Beside a robot cell stands a column that carries a control cabinet, with a case for heavier devices on the floor before it. Two people carry the bare column in and anchor it, so keep it under 45 kg.

Sideways sizes are from the column's middle, heights from the floor; all bolts are M6. The cabinet, about 55 kg with its centre 165 mm in front, bolts on at −305 and 275 mm, at 1,410 and 1,700 mm height, and at 240 mm, at 1,743 and 1,833 mm. Its top is at 1,905 mm. The case bolts on at ±375 mm, at 200 and 750 mm height. Cables climb behind the face from case to cabinet through 80 mm grommets at 235 mm, at 780 and 1,225 mm height. A cable wing bolts to the right side, 40 mm behind the face, at 1,665 and 1,845 mm. An M6 earth stud goes at 105 mm, at 1,000 mm height. We need 150 a year.

A tube frame with cladding would take more parts. A single sheet folded into a tray is column, mounting wall and cable duct in one. I use 2 mm DC01, laser-cut, bent and powder coated. The back is masked round the earth stud, so that its ring terminal sits on bare steel.

It is 820 mm wide, which takes the case bolts with 35 mm to the edge, and 1,905 mm high, level with the cabinet. The four flanges run 145 mm back. They hide the climbing cables, leave the back open for laying them, and stiffen the sheet. The cabinet's moment of 540 x 0.165 = 89 N m makes only about 3.5 MPa in this section. The blank weighs about 37 kg.

The lower flange is the foot, with two 11 mm anchor holes 600 mm apart. The bolted case steadies the column against tipping forward. It must be on before the cabinet is hung, and stay on while the cabinet hangs: without it, the cabinet would bend the foot's 2 mm fold at about 150 MPa even if all 820 mm shared the load, and DC01 can yield at 140 MPa. The fitters don't read this, so a label goes on the coated face, in the middle at 1,050 mm height, where it stays in sight between case and cabinet: "Bolt the case on before you hang the cabinet. Take the cabinet down before you unbolt the case." All M6 bolts get 6.6 mm holes, so the cabinet can shift a little while it is hung.

The part in OpenSCAD (millimetres):

```openscad
/* Rack column. The sheet's front is z = 0, with x = 0 in its middle and y upward from half its height, so the floor is y = -952.5.
RACK_X0, RACK_X1, CABINET_X, CASE_BOLTS and RISER_X count x from the cell's middle, 1900 to the left of the column's. */

$fn = 96;
eps = 0.01;

// ISO 273 medium
CLEAR_6 = 6.6;
CLEAR_10 = 11;

WALL_PORT_D = 80;
SHEET_T = 2;
RACK_X0 = 1490;
RACK_X1 = 2310;
RACK_D = 145;
RACK_H = 1905;
WING_H = 300;
CABINET = [760, 328, 750];
CABINET_X = 1885;
CABINET_Z = RACK_H - CABINET[2] / 2;
ISOLATOR_AT = [255, 258];
DIN_LEVELS = [170, -120];
STUD_D = 6;

ISOLATOR_EARS = [-45, 45];
RACK_W = RACK_X1 - RACK_X0;
RACK_X = (RACK_X0 + RACK_X1) / 2;
DIN_BOLTS = [for (x = [-290, 290], z = DIN_LEVELS) [x, z]];
WING_Z = RACK_H - WING_H / 2;
WING_BOLTS = [-90, 90];
ISOLATOR_BOLTS = [for (z = ISOLATOR_EARS) [ISOLATOR_AT[0], ISOLATOR_AT[1] + z]];
CASE_BOLTS = [for (x = [RACK_X0 + 35, RACK_X1 - 35], z = [200, 750]) [x, z]];  // a label above the case, 1050 from the floor, says that it goes on before the cabinet and comes off after it
RISER_X = CABINET_X + 250;
RISER_LOW = 780;
RISER_HIGH = CABINET_Z - 305;  // the cables climb from case to cabinet inside the column
COLUMN_STUD = [RISER_X - RACK_X - 130, 1000 - RACK_H / 2, -SHEET_T];

// A rectangle below y = 0 with its two upper corners rounded.
module round_top(w, depth, r) {
    hull() {
        for (x = [r - w / 2, w / 2 - r])
            translate([x, -r]) circle(r);
        translate([-w / 2, -depth]) square([w, depth - r]);
    }
}

// Section of a sheet with two flanges folded down, bent to an inside radius of t.
module channel(size, depth, t) {
    difference() {
        round_top(size, depth, 2 * t);
        translate([0, -t]) round_top(size - 2 * t, depth, t);
    }
}

// A sheet under z = 0 with four flanges folded down, to outside sizes.
module pan(w, h, depth, t) {
    rotate([90, 0, 0])
        linear_extrude(height = h - 4 * t, center = true) channel(w, depth, t);
    rotate([90, 0, 90])
        linear_extrude(height = w - 4 * t, center = true) channel(h, depth, t);
}

// Plain round openings from z = 0 inward.
module pierce(spots, d, depth) {
    for (p = spots)
        translate([p[0], p[1], -depth - eps])
            cylinder(d = d, h = depth + 2 * eps);
}

module rack_column() {
    difference() {
        pan(RACK_W, RACK_H, RACK_D, SHEET_T);

        translate([-RACK_X, -RACK_H / 2, 0]) {
            translate([CABINET_X, CABINET_Z, 0])
                pierce(concat(DIN_BOLTS, ISOLATOR_BOLTS), CLEAR_6, SHEET_T);
            pierce(CASE_BOLTS, CLEAR_6, SHEET_T);
            pierce([[RISER_X, RISER_LOW], [RISER_X, RISER_HIGH]], WALL_PORT_D, SHEET_T);
        }
        translate(COLUMN_STUD) rotate([180, 0, 0])
            pierce([[0, 0]], STUD_D, SHEET_T);
        translate([RACK_W / 2, WING_Z - RACK_H / 2, -40]) rotate([90, 0, 90])
            pierce([for (z = WING_BOLTS) [z, 0]], CLEAR_6, SHEET_T);
        translate([0, -RACK_H / 2, -RACK_D / 2]) rotate([90, 0, 0])
            pierce([[-300, 0], [300, 0]], CLEAR_10, SHEET_T);
    }
}

rack_column();
```
